This is the fixed body of a light ball slide, 300 a year, used indoors. Heights are from its mounting face. Eight #10 socket screws hold it, put in from the far side, in rows 50.8 mm apart at spans of 60.3 and 85.7 mm. Four hardened 4 mm rods lie along it, 17.5 mm either side of centre, at 27 ± 3.66 mm. A carriage straddles it: 46.4 mm between skirts, whose edges run at 19.8 mm, and a ceiling at 35 mm.

A lead screw lies at 22.2 mm, with a nut 20 mm wide. The nut's nose, 13.5 mm across and 2 mm long, stops against the body with 630 N, 44.65 mm from mid-length. End faces are 101.6 mm apart. One takes a bearing block (two M4, 33 mm apart at 12.7; two 3 mm dowels, 22 apart at 4.2; a 21 mm boss on the screw's axis), the other a plate (two #10-32, 36.4 apart at 5.5). Each side needs two M3 holes 38 mm apart at 9.2. Width may reach 75 mm.

The rods and the screw must run true to the mounting face, so I mill the body from 6061-T6 bar and cut the channel and both rod grooves in one clamping on that finished face. The channel only clears the nut and the boss. The block sets the screw's line, so I cut its end face square to the mounting face and the grooves, and place its dowel holes from them too. At 300 a year, 30 m of profile wouldn't justify an extrusion die.

The section is a T. The foot is 66.5 mm wide and 18.2 high, which leaves 1.6 mm under the skirts. The rib is 38.1 mm wide and ends 0.8 mm short of the ceiling. A channel 22 mm wide clears the nut by 1 mm a side and leaves 4.5 mm of wall behind each groove. It is open at the block's end, so the screw can slide in, and closed at the other by 6.15 mm of metal, which is the hard stop.

A land 3 mm wide in each groove keeps the two rods in their corners. The mounting screws' counterbores are 11 mm deep, so the heads lie well below the skirts and still clamp 7.2 mm.

CAD program (build123d, mm):

```python
"""Base.

The origin is at mid-length on the screw's axis, with y toward the bearing block and z toward the mounting face.
A height h above the mounting face is thus at z = 22.2 - h.
"""

from collections import namedtuple
from math import radians, sin
from build123d import *

Thread = namedtuple("Thread", "name d pitch drill clearance head_d head_h key counterbore")
M3 = Thread("M3", 3, 0.5, 2.5, 3.4, 5.5, 3, 2.5, 6)
M4 = Thread("M4", 4, 0.7, 3.3, 4.5, 7, 4, 3, 7.5)
UNF10 = Thread("10-32", 4.8, 0.794, 4, 5.1, 7.9, 4.8, 4, 8.8)
MOUNT_SCREW = UNF10._replace(clearance=5.3)  # the user's #10 socket head screws
MOUTH = 0.2  # chamfer at a tapped hole
LEAD_IN = 0.3  # chamfer at a seat, spigot or dowel hole
EDGE = 0.2  # break of an outside edge
TAP_RUNOUT = 3  # pitches drilled beyond a blind thread
DOWEL_SLIP_D = 3.03
REAM_STOCK, REAM_RUNOUT = 0.2, 0.6
LENGTH = 101.6
WIDTH = 66.5
TRAVEL = 50.8
OVERTRAVEL = 2.2  # to each hard stop, where the plate and screw heads on the carriage's end clear the inner mounting screws
STOP_AT = TRAVEL / 2 + OVERTRAVEL
END_Y, SIDE_X = LENGTH / 2, WIDTH / 2
MOUNT_Z = 22.2  # the base's mounting face, from the screw's axis
FOOT_H, BASE_H, RIB_W = 18.2, 34.2, 38.1
SHOULDER_Z, RIB_Z = MOUNT_Z - FOOT_H, MOUNT_Z - BASE_H
CHANNEL_W, CHANNEL_Z, CHANNEL_R = 22, 11, 4.2  # room for the nut, closed at the free end
MOUNT_ROWS, MOUNT_INNER, MOUNT_OUTER = 50.8, 60.3, 85.7
MOUNT_CHAMFER_D = 7.1
MOUNT_SINK = 11  # counterbores
SWITCH_PITCH, SWITCH_Z, SWITCH_DEPTH = 38, 13, 6  # M3 in each side, for the optional switch brackets
TRACK_Z = -4.8
ROD_D = 4
BALL_D = 6.35
CONTACT_ANGLE = 45
ROD_RISE = (BALL_D + ROD_D) / 2 * sin(radians(CONTACT_ANGLE))
GROOVE_W = 2 * ROD_RISE + ROD_D
LAND_W, LAND_H = 3, 1.5  # between the rods of a pair, in the groove: it keeps each in its seat
BASE_ROD_X = 17.5
BASE_GROOVE_X = BASE_ROD_X - ROD_D / 2
BASE_PLATE_EDGE_Z, RELIEF_Z = MOUNT_Z - 0.5, MOUNT_Z - 1  # end plate, block and the motor's arm behind the block stay clear of the mounting face
BASE_PLATE_PITCH, BASE_PLATE_MARGIN = 36.4, 5  # its screws' heads bear all round, just inside the edge
BASE_PLATE_Z = BASE_PLATE_EDGE_Z - BASE_PLATE_MARGIN
BASE_PLATE_TAP = 10
BLOCK_SCREW_PITCH = 33
BLOCK_SCREW_Z = 9.5
BLOCK_TAP = 9
DOWEL_PITCH = 22
DOWEL_DEPTH = 6.5
ARM_T = 6.4
ARM_Z = RELIEF_Z - ARM_T / 2
NUT_T = 12.7
NUT_Y = -8.7
NOSE_L = 2
NOSE_Y = NUT_Y - NUT_T / 2 - NOSE_L
CHANNEL_Y = NOSE_Y - STOP_AT


def row(count, pitch):
    return [(k - (count - 1) / 2) * pitch for k in range(count)]


def grid(across, along):
    return [(u, v) for v in row(2, along) for u in row(2, across)]


def pair(pitch, y, z):
    return [(x, y, z) for x in row(2, pitch)]


MOUNT_HOLES = grid(MOUNT_ROWS, MOUNT_INNER) + grid(MOUNT_ROWS, MOUNT_OUTER)
SWITCH_HOLES = {side: [(side * SIDE_X, y, SWITCH_Z) for y in row(2, SWITCH_PITCH)] for side in (-1, 1)}
REAR = (0, 1, 0)
FRONT = (0, -1, 0)
UP = (0, 0, 1)
DOWN = (0, 0, -1)


def facing(normal, points):
    """Places on a face that looks along normal."""
    return Locations(*[Plane(point, z_dir=normal).location for point in points])


def tapped(thread, depth):
    CounterSinkHole(thread.d / 2, thread.d / 2 + MOUTH, depth, 90)
    Hole(thread.drill / 2, depth + TAP_RUNOUT * thread.pitch)


def seat(d, depth):
    CounterSinkHole(d / 2, d / 2 + LEAD_IN, depth, 90)


def ream_drill(d):
    return round(d - REAM_STOCK, 1)


def reamed(d, depth):
    seat(d, depth)
    Hole(ream_drill(d) / 2, depth + REAM_RUNOUT)


with BuildPart() as base:
    with BuildSketch(Plane.XZ) as section:
        with Locations((0, SHOULDER_Z)):
            Rectangle(WIDTH, FOOT_H, align=(Align.CENTER, Align.MIN))
            Rectangle(RIB_W, BASE_H - FOOT_H, align=(Align.CENTER, Align.MAX))
        with Locations(*[(side * BASE_ROD_X, TRACK_Z) for side in (-1, 1)]):
            Rectangle(ROD_D, GROOVE_W, mode=Mode.SUBTRACT)
        with Locations((0, TRACK_Z)):
            Rectangle(2 * (BASE_GROOVE_X + LAND_H), LAND_W)
    extrude(section.sketch, END_Y, both=True)
    with BuildSketch(Plane.XY.offset(RIB_Z)) as channel:
        with Locations((0, CHANNEL_Y)):
            RectangleRounded(CHANNEL_W, LENGTH, CHANNEL_R, align=(Align.CENTER, Align.MIN))
    extrude(channel.sketch, CHANNEL_Z - RIB_Z, mode=Mode.SUBTRACT)
    chamfer(base.edges().group_by(Axis.Z)[-1], EDGE)
    with facing(UP, [(x, y, MOUNT_Z) for x, y in MOUNT_HOLES]):
        CounterSinkHole(MOUNT_SCREW.clearance / 2, MOUNT_CHAMFER_D / 2, FOOT_H, 90)
    with facing(DOWN, [(x, y, SHOULDER_Z) for x, y in MOUNT_HOLES]):
        Hole(MOUNT_SCREW.counterbore / 2, MOUNT_SINK)
    with facing(FRONT, pair(BASE_PLATE_PITCH, -END_Y, BASE_PLATE_Z)):
        tapped(UNF10, BASE_PLATE_TAP)
    with facing(REAR, pair(BLOCK_SCREW_PITCH, END_Y, BLOCK_SCREW_Z)):
        tapped(M4, BLOCK_TAP)
    with facing(REAR, pair(DOWEL_PITCH, END_Y, ARM_Z)):
        reamed(DOWEL_SLIP_D, DOWEL_DEPTH)
    for side, holes in SWITCH_HOLES.items():
        with facing((side, 0, 0), holes):
            tapped(M3, SWITCH_DEPTH)

result = base.part
```
